This shaft carries a servo motor's rotor and drives a pulley directly: 15 Nm peak, 4,700 rpm, 500 N radially at the middle of its end. Stations are from the mounting face, rearward positive.

- Pulley: 19 k6 from -40 to 0, clamped, with a shoulder at 0 and an M6 thread in the end.
- Rubber lip seal for 24 mm, between 1.8 and 8.8.
- Front bearing, bore 25, 12.5 to 24.5. It is pressed on last, with up to 5 kN against the rear end.
- Rotor sheets, bore 25, 39 to 129, with a 4 mm ring at each end, all pushed on from the rear.
- Brake hub, bore 20, from 146, 24 mm long, pressed to a stop.
- Rear bearing, bore 15, 180 to 191, a 0.5 mm shim each side, then a DIN 471 ring.
- Encoder: 1:3 taper, 9 mm at the shaft's end at 195, drawn in by an M4 screw.

12,000 a year.

Every part slides on from one end or the other, so the diameters fall both ways from a 29 mm collar between 24.5 and 35 mm. The collar stops the front bearing on one side and the rotor on the other. The shaft is turned from C45 bar. The seal's land is hardened, and the land and the seats for pulley, bearings and brake hub are ground.

The 24 mm land is also the pulley's shoulder, and the 25 mm bearing passes over it without touching.

The weakest loaded section is the 18.6 mm grinding relief at the pulley's shoulder. Bending gives 32 x 500 x 20 / (π x 18.6³) = 16 MPa, and 15 Nm adds 12 MPa in shear, both small for C45.

The rotor's seat is drawn 0.05 mm tight and the brake hub's is s6. Between them a 23.5 mm neck forms the hub's stop. The rear face keeps a flat ring 14.2 x 9.8 mm round the taper. At 5 kN it bears 60 MPa, so the taper itself stays untouched.

The model, in OpenSCAD:

```openscad
/* Shaft. */

$fn = 96;

FRONT_BEARING = [25, 47, 12];
FRONT_BEARING_AT = 12.5;
REAR_BEARING = [15, 35, 11];
REAR_BEARING_AT = 180;
SEAL = [24, 35, 7];
JOURNAL_TIGHT = 0.01;
SHAFT_CLIP = [14.3, 1, 1.1];  // DIN 471 15: groove's diameter, ring's thickness, groove's width
END_D = 19;
END_L = 40;
END_OVER = 0.01;
CENTRE_THREAD = 6;
CENTRE_THREAD_L = 16;
CENTRE_DRILL_L = 21;
CENTRE_MOUTH = 9.6;
COLLAR_D = 29;
CORE_SEAT_D = 25;
NECK_D = 23.5;
SHAFT_END = 195;
CORE_TIGHT = 0.05;  // knurled under the rotor's sheets
HUB_TIGHT = 0.04;   // s6 under the brake's hub
TAPER_D = 9;        // the encoder's 1:3 stub
TAPER_L = 7.5;
TAPER = 1 / 3;
TAPER_THREAD_L = 17.5;
TAPER_DRILL_L = 21;
STACK_AT = 39;
STACK_L = 90;
STACK_END = STACK_AT + STACK_L;
BALANCE_T = 4;
BRAKE_HUB_AT = 146;
BRAKE_HUB_BORE = 20;
GAP_SHIM = [15.1, 21, 0.5];  // DIN 988, one each side of the rear bearing: the first is chosen to set the brake's gap, the second fills up to the retaining ring
PITCH = [[2.5, 0.45], [3, 0.5], [4, 0.7], [6, 1]];
DRILL_POINT = 140;
eps = 0.01;

COLLAR = [FRONT_BEARING_AT + FRONT_BEARING[2], STACK_AT - BALANCE_T];
CORE_SEAT_END = STACK_END + BALANCE_T + 1;
SEAL_LAND_END = FRONT_BEARING_AT - 1;
REAR_SHOULDER = REAR_BEARING_AT - GAP_SHIM[2];
SHAFT_CLIP_AT = REAR_BEARING_AT + REAR_BEARING[2] + GAP_SHIM[2];
SHAFT_GROOVE = [SHAFT_CLIP_AT + SHAFT_CLIP[1] - SHAFT_CLIP[2], SHAFT_CLIP_AT + SHAFT_CLIP[1]];

// Each step: diameter, start, end
DRIVE_STEPS = [
    [END_D + END_OVER, -END_L, 0],
    [SEAL[0], 0, SEAL_LAND_END],
    [FRONT_BEARING[0] + JOURNAL_TIGHT, SEAL_LAND_END, COLLAR[0]],
    [COLLAR_D, COLLAR[0], COLLAR[1]]
];
ENCODER_STEPS = [
    [REAR_BEARING[0] + JOURNAL_TIGHT, SHAFT_END, REAR_SHOULDER],
    [BRAKE_HUB_BORE + HUB_TIGHT, REAR_SHOULDER, BRAKE_HUB_AT],
    [NECK_D, BRAKE_HUB_AT, CORE_SEAT_END],
    [CORE_SEAT_D + CORE_TIGHT, CORE_SEAT_END, COLLAR[1]]
];
STEP_CHAMFER = 0.4;
RELIEF_W = 1.3;
RELIEF_DEPTH = 0.2;
TAPER_MOUTH = 9.8;
GROUND_STEPS = concat([for (i = [0:2]) DRIVE_STEPS[i]], [for (i = [0:1]) ENCODER_STEPS[i]]);

function reversed(points) = [for (i = [len(points) - 1:-1:0]) points[i]];

// The outline of a row of steps, each with a chamfer where it begins.
function stepped(steps) =
    let (way = sign(steps[0][2] - steps[0][1]))
    [for (s = steps) each [
        [s[0] / 2 - STEP_CHAMFER, s[1]],
        [s[0] / 2, s[1] + way * STEP_CHAMFER],
        [s[0] / 2, s[2]]
    ]];

module tube_section(bore, outside, z0, z1) {
    translate([bore / 2, z0])
        square([(outside - bore) / 2, z1 - z0]);
}

// A blind tapped hole that goes down from z = 0, with the drill's point.
module tapped_section(thread, depth, drilled) {
    core = (thread - lookup(thread, PITCH)) / 2;
    polygon([
        [0, eps], [thread / 2, eps], [thread / 2, -depth], [core, -depth],
        [core, -drilled], [0, -drilled - core / tan(DRILL_POINT / 2)]
    ]);
}

// A conical mouth that goes down from z = 0.
module cone_section(r_bottom, r_top, h) {
    polygon([[0, -h], [r_bottom, -h], [r_top, 0], [r_top, eps], [0, eps]]);
}

// The grinding relief before a step's shoulder.
module relief(d, start, end) {
    floor_d = round(d) - 2 * RELIEF_DEPTH;
    z0 = start > end ? end : end - RELIEF_W;
    tube_section(floor_d, floor_d + 2, z0, z0 + RELIEF_W);
}

module shaft() {
    rotate_extrude()
        difference() {
            polygon(concat(
                [[0, -END_L]],
                stepped(DRIVE_STEPS),
                reversed(stepped(ENCODER_STEPS)),
                [[0, SHAFT_END]]
            ));

            tube_section(SHAFT_CLIP[0], END_D, SHAFT_GROOVE[0], SHAFT_GROOVE[1]);
            for (s = GROUND_STEPS)
                relief(s[0], s[1], s[2]);

            translate([0, -END_L])
                mirror([0, 1]) {
                    tapped_section(CENTRE_THREAD, CENTRE_THREAD_L, CENTRE_DRILL_L);
                    cone_section(0, CENTRE_MOUTH / 2, CENTRE_MOUTH / 2 / tan(30));
                }

            translate([0, SHAFT_END]) {
                tapped_section(4, TAPER_THREAD_L, TAPER_DRILL_L);
                cone_section((TAPER_D - TAPER * TAPER_L) / 2, TAPER_D / 2, TAPER_L);
                cone_section(TAPER_D / 2 - 1, TAPER_MOUTH / 2, (TAPER_MOUTH / 2 - TAPER_D / 2 + 1) / tan(30));
            }
        }
}

shaft();
```
